Design the lid that closes a rotor's blade holder. The rotor turns clockwise seen from above, and we make 300,000 a year.

Datum: mast axis at the holder's rocking axis, x along the blades, z up.

The holder is 32 × 6 mm with round ends, bulging to 8.8 mm over the middle 21 mm. Its middle block tops out at z 1.6. It has 2 mm posts at x ±11.5 up to z 2.6, and 0.95 mm pilot holes at x ±6.5, open at z 1.6 and 4 mm deep. Slots 1.65 mm wide, reaching x ±4.7 and open at the top, hold the hub's 1.5 mm trunnions, which must not lift out. The 3.5 mm hub passes through and the holder rocks 10° each way. The lid goes on over the hub, which higher up is 5.64 mm across its corners.

The blades turn on the posts between z 0.1 and 1.5, with eyes 5.4 mm across. Each neck's leading edge is 0.4 mm ahead of the pivot. They must fold back freely, but swing forward by less than 10°. Each pulls outward with 2 N.

The lid has three jobs: keep the trunnions down, steady the posts and stop the blades going forward. I mould it in nylon, as it takes the blades' knocks.

It is a plate from z 1.6 to 3.2 with the holder's outline. Trays 0.6 mm deep lighten it and leave a rim 0.95 mm wide, or 0.86 mm where the bulge runs into the straight sides. Holes of 2.15 mm take the tops of the posts, so these are held at both ends.

Two tongues reach down into the slots and end 0.075 mm above the trunnions. That shuts them in but lets them turn.

At each tip a lug comes down to z 0.1 in front of the blade's neck and stops it at 8.5°. The lugs are on the leading side for clockwise turning, so the lid has a hand.

Two 1.2 mm screws go into the pilots, their heads seated in pockets. The 5.8 mm opening passes over the hub's corners and clears the hub at full rock.

The model, in CadQuery:

```python
"""Upper cap."""

import cadquery as cq

LEAD_IN = 0.3
PLAY = 0.15  # between two mouldings, on the diameter
FLOAT = 0.1  # under the lugs, off the tongues' ends and, doubled, round the blades' eyes
SCREW = 1.2
CLEAR = 1.4
TRUNNION_D = 1.5
TRUNNION_END = 4.6
GRIP_L, GRIP_W, BULGE_L, BULGE_W, LAYER = 32, 6, 21, 8.8, 1.6
OPENING = 5.8
RIM = 0.95
TRAY = 0.6
HEAD_SEAT = 2.3
GRIP_SCREW_X = 6.5
PIVOT_X = 11.5
PIVOT_D = 2
LUG_X = 13.4
EYE_R = 2.7
NECK_LEAD = 0.4
SWING_AHEAD = 8.5


def level(z):
    return cq.Workplane("XY", origin=(0, 0, z))


def grip(z0, z1, inset=0):
    """The grip's outline, solid from z0 to z1."""
    slot = level(z0).slot2D(GRIP_L - 2 * inset, GRIP_W - 2 * inset).extrude(z1 - z0)
    bulge = level(z0).ellipse(BULGE_L / 2 - inset, BULGE_W / 2 - inset).extrude(z1 - z0)
    return slot.union(bulge)


def blade_stop(hand):
    """The lug at a cap's tip, against which the blade's neck lies when it swings ahead."""
    height = LAYER - FLOAT
    tip = level(FLOAT).center(LUG_X + GRIP_W / 2, 0).rect(GRIP_W, GRIP_W).extrude(height)
    blade = cq.Workplane("XY", origin=(PIVOT_X, 0, FLOAT)).transformed(
        rotate=(0, 0, hand * SWING_AHEAD)
    )
    eye = blade.circle(EYE_R + 2 * FLOAT).extrude(height)
    beside_neck = (
        blade.center(0, hand * (NECK_LEAD + GRIP_W / 2)).rect(GRIP_L, GRIP_W).extrude(height)
    )
    return grip(FLOAT, LAYER).intersect(tip).cut(eye).intersect(beside_neck)


hand = -1

top, tongue_end = 2 * LAYER, TRUNNION_END - FLOAT
cap = grip(LAYER, top)

# a tray on each side
trays = grip(top - TRAY, top, RIM).cut(
    level(top - TRAY).circle(OPENING / 2 + RIM).extrude(TRAY)
)
cap = cap.cut(trays)

# tongues shut the trunnions in
tongues = (
    level(LAYER).rect(2 * tongue_end, TRUNNION_D).extrude((TRUNNION_D + PLAY) / 2 - LAYER)
)
cap = cap.union(tongues)

lug = blade_stop(hand)
cap = cap.union(lug).union(lug.rotate((0, 0, 0), (0, 0, 1), 180))

cap = cap.cut(level(0).circle(OPENING / 2).extrude(top))

pivots = [(-PIVOT_X, 0), (PIVOT_X, 0)]
screws = [(-GRIP_SCREW_X, 0), (GRIP_SCREW_X, 0)]
pivot_r = (PIVOT_D + PLAY) / 2
cap = cap.cut(level(LAYER).pushPoints(pivots).circle(pivot_r).extrude(LAYER))
for x, y in pivots:
    cap = cap.cut(
        cq.Workplane(
            obj=cq.Solid.makeCone(
                pivot_r + LEAD_IN / 2, pivot_r, LEAD_IN, pnt=cq.Vector(x, y, LAYER)
            )
        )
    )
cap = cap.cut(level(LAYER).pushPoints(screws).circle(CLEAR / 2).extrude(LAYER))
cap = cap.cut(
    level(HEAD_SEAT).pushPoints(screws).circle(SCREW + 0.1).extrude(top - HEAD_SEAT)
)

result = cap
```
